Two of these arms, side by side, turn a grapple jaw when a link pulls on them. Taken from the jaw's pivot axis, with x outward and y up, the link's pin is at (47, -88) and the jaw's cross tube, 114.3 mm across, at (134, -12). Both pins are 49.8 mm. The link pulls with up to about 300 kN, shared by the two arms, for 100,000 grips or more. The outer arm has 22 mm along the pivot between link and frame, and the inner one should match it. The link's pin is kept from turning by an M12 screw 55 mm from its axis, at 153 degrees from x. At 40 grapples a year, 80 are needed.

Each arm takes 150 kN at the link's pin and passes it as torque into the tube. With 20 mm of thickness, 1 mm stays free on each side in the 22 mm gap.

The outline wraps three circles: 45 mm radius round both pins, and 70 mm round the tube. Straight flanks join them, so there is no notch where a crack could start. Beside the 50 mm hole 20 mm of metal remain on each side: 150,000 N / (2 × 20 × 20) = 188 MPa. At the hole's edge the stress is two to three times that, which would make S355 yield. Wear plate of 450 HB stays elastic.

The arm is laser cut. The tube's hole is 114.7 mm, so the arm slides on before it is welded, with preheat. Both pin holes are cut at 46 mm and bored in line to the drawn 50 mm after welding, because the weld shifts them and a reamer would only follow. The link's holes are bored once both arms are on the tube but before the jaw's tines are, since the tines then cover half of the boring bar's way. The pivot's holes are bored last, through the whole welded jaw. The M12 thread for the pin's screw is in the arm itself.

The part in FreeCAD (millimetres):

```python
"""Left lever."""

import math
import FreeCAD as App
import Part
from FreeCAD import Vector


def polar(radius, angle, centre=(0, 0)):
    return (centre[0] + radius * math.cos(math.radians(angle)), centre[1] + radius * math.sin(math.radians(angle)))


def heading(start, end):
    return math.degrees(math.atan2(end[1] - start[1], end[0] - start[0]))


PLATE = 20
TUBE_AT = (134, -12)
TUBE_D = 114.3
WELD_PLAY = 0.4
TUBE_HOLE = TUBE_D + WELD_PLAY  # the left tube is cold-drawn, 0 to 0.3 over size
LEVER_R = 100
LEVER_EYE_R = 45
LEVER_RING_R = 70
LINK_PIN = polar(LEVER_R, -62)
PIN_HOLE = 50
FLAG_REACH = 55
LINK_FLAG_TURN = 153


def belt(*circles):
    """The outline that a belt takes round circles (centre, radius), listed anticlockwise."""
    pairs = list(zip(circles, [*circles[1:], circles[0]]))
    normals = [heading(a, b) - math.degrees(math.acos((ra - rb) / math.dist(a, b))) for (a, ra), (b, rb) in pairs]
    edges = []
    for k, ((a, ra), (b, rb)) in enumerate(pairs):
        start = normals[k - 1]
        sweep = (normals[k] - start) % 360
        arc_points = [Vector(*polar(ra, angle, a)) for angle in (start, start + sweep / 2, normals[k])]
        edges.append(Part.Arc(*arc_points).toShape())
        edges.append(Part.LineSegment(arc_points[-1], Vector(*polar(rb, normals[k], b))).toShape())
    return Part.Face(Part.Wire(edges))


def holes(points, d):
    return [Part.makeCylinder(d / 2, PLATE + 2, Vector(x, y, -1)) for x, y in points]


def flag_screw(pin, turn):
    return polar(FLAG_REACH, turn, pin)


outline = belt(((0, 0), LEVER_EYE_R), (LINK_PIN, LEVER_EYE_R), (TUBE_AT, LEVER_RING_R))
lever = outline.extrude(Vector(0, 0, PLATE))
lever = lever.cut(
    holes([(0, 0), LINK_PIN], PIN_HOLE)
    + holes([TUBE_AT], TUBE_HOLE)
    + holes([flag_screw(LINK_PIN, LINK_FLAG_TURN)], 12)
)

result = lever
Part.show(result)
```
